Players of an arm wrestling machine stand on a low step fixed to its front, so that their weight helps to hold it still. This is the step's load-bearing tread. Sizes are from the machine's front face, its middle and the floor.

1. It carries 1,000 N anywhere, through shoes.
2. A 4 mm mat lies on it with its top 45 mm high, held by M6 screws at 0 and 334 mm either side, 40 and 239 mm out.
3. Two 20 mm square bars support it from below, 110 and 210 mm out. A rim 20 mm deep is welded under its front and side edges and hangs clear of the floor.
4. It joins a rail, 45 to 85 mm high, by M8 bolts 116 and 330 mm either side of the middle, 65 mm high. Both sides are weldments, so allow 2 mm of error each way.
5. The table above is 830 mm wide; stay inside that.
6. 300 a year.

Between supports the worst spot is the 110 mm from the rail to the first bar. If 1,000 N lands on a strip 150 mm wide, the moment is 1,000 x 110 / 4 = 27,500 N mm. In 3 mm plate that strip's section modulus is 225 mm³, so the stress is 122 MPa, about half the yield of S235. At the very front edge, 60 mm beyond the outer bar, the strip alone would see 267 MPa, so the rim must spread the load there; that needs a test.

One laser-cut blank does the rest. The tread is 790 mm wide and 280 deep, with its front corners rounded to 25 mm for shins and shoes. Its rear edge folds up 47 mm, level with the top of the rail, and carries the four bolts. Their holes are 13 mm, which lets an M8 bolt float 2.5 mm each way; thick washers must cover them.  Six 6.6 mm holes take the mat's screws.

CAD program (OpenSCAD, mm):

```openscad
// Step plate. Its underside is z = 0, 38 above the floor; the machine's front face is y = 0, and the step reaches out toward -y.

$fn = 96;
eps = 0.01;

CLEAR_6 = 6.6;  // M6 clearance hole, ISO 273 medium
BASE_BOTTOM = 45;
PLATE = 3;
TUBE = 40;
LOW_RAIL_Z = BASE_BOTTOM + TUBE / 2;
FLOOR_Z = BASE_BOTTOM + TUBE;
STEP_BOLTS = [-116, 116, -330, 330];
FLOAT_HOLE = 13;  // under a thick washer, lets an M8 bolt float 2.5 each way where two weldments meet
STEP_HALF = 395;
STEP_DEPTH = 280;
STEP_R = 25;
STEP_TOP = 45;
MAT_T = 4;
STEP_Z = STEP_TOP - MAT_T - PLATE;
MAT_SCREWS = [for (x = [-334, 0, 334], y = [-40, -239]) [x, y]];

BEND_R = PLATE;  // inside radius of the fold
BEND = BEND_R + PLATE;
RELIEF = BEND_R + 1.5 * PLATE;
half = STEP_HALF - 2.5 * PLATE;

module rectangle(x0, x1, y0, y1) {
    translate([x0, y0]) square([x1 - x0, y1 - y0]);
}

module step_outline(rear) {
    difference() {
        offset(r = STEP_R) offset(delta = -STEP_R)
            rectangle(-STEP_HALF, STEP_HALF, -STEP_DEPTH, 40);
        rectangle(-STEP_HALF - 1, STEP_HALF + 1, rear, 41);
    }
}

// The flat sheet, cut back for the fold and relieved at both its ends
module blank() {
    difference() {
        step_outline(0);
        for (p = MAT_SCREWS) translate(p) circle(d = CLEAR_6);
        rectangle(-half - eps, half + eps, -BEND, 1);
        for (s = [0, 1]) mirror([s, 0])
            rectangle(half, STEP_HALF + 1, -RELIEF, 1);
    }
}

// Section of the folded leg: x runs into the plate, y up the leg. leg is measured outside.
module flange_section(leg, t, r) {
    intersection() {
        translate([r + t, r + t]) difference() {
            circle(r + t);
            circle(r);
        }
        square(r + t);
    }
    rectangle(0, t, r + t, leg);
    rectangle(r + t, r + t + eps, 0, t);  // runs into the plate
}

module flange(leg, t, r) {
    translate([half, 0, 0]) rotate([90, 0, -90])
        linear_extrude(2 * half) flange_section(leg, t, r);
}

difference() {
    union() {
        linear_extrude(PLATE) blank();
        flange(FLOOR_Z - STEP_Z, PLATE, BEND_R);
    }
    for (x = STEP_BOLTS)
        translate([x, eps, LOW_RAIL_Z - STEP_Z]) rotate([90, 0, 0])
            cylinder(d = FLOAT_HOLE, h = PLATE + 2 * eps);
}
```
